Both one-way valves of a small diaphragm pump are to be in this one piece, which also seals the joint that it lies in. The joint has a round-ended recess, 16.5 x 7.7 mm and 0.8 deep, closed by a flat cover. From the recess's centre, a 1.8 mm port opens 4.4 mm to each side: the inlet in the cover, the outlet in the recess's floor. Opposite each port there is a round space 4.8 mm across for the valve to open into. The pump makes 83 strokes a second and up to 30 kPa, in air only. Assembly is by hand, so fitting it upside down must do no harm. Thirty thousand pumps a year take one each.

Silicone, pressed in a mould that parts through the thin hinges. The sheet is alike on both faces, so either side may be up.

The rim is 1 mm thick and is squeezed to the recess's 0.8, which makes the seal. The flaps are 0.8 thick from the start, so they lie flat on their seats once the rim is clamped. They are 3 mm across and cover the 1.8 mm ports by 0.6 all round.

Squeezed rubber spreads sideways, and the bridge between the flaps pushes them outward. They are therefore moulded 0.35 mm nearer the middle than the ports, and the clamping centres them. The outline, 16 x 7.2 mm, leaves 0.25 mm all round for the rim to spread.

Each flap hangs on a hinge 1.8 mm wide and 0.6 thick. I estimate that it swings back at about 290 Hz, well above the 83 strokes; this is still to be tested.

The model, in build123d:

```python
"""Flap sheet. Only the rim is squeezed, and as it spreads it centres the flaps on their ports. They lie flat on their seats, either way up"""

from build123d import *

CUT = Mode.SUBTRACT
FLAP_X = 4.4
FLAP_D = 3
FLAP_ROOM = 4.8
FLAP_HINGE = 1.8
SHEET_W, SHEET_R, SHEET_T, SHEET_SEAT, SHEET_SPREAD, HINGE_T = 7.2, 3.5, 1, 0.8, 0.35, 0.6

with BuildPart() as sheet:
    with BuildSketch():
        RectangleRounded(2 * FLAP_X + SHEET_W, SHEET_W, SHEET_R)
        with PolarLocations(FLAP_X, 2):
            Circle(FLAP_ROOM / 2, mode=CUT)
    extrude(amount=SHEET_T)
    with Locations((0, 0, SHEET_T / 2)):
        Box(2 * FLAP_X, FLAP_HINGE, HINGE_T)
        with PolarLocations(FLAP_X - SHEET_SPREAD, 2):
            Cylinder(FLAP_D / 2, SHEET_SEAT)

result = sheet.part
```
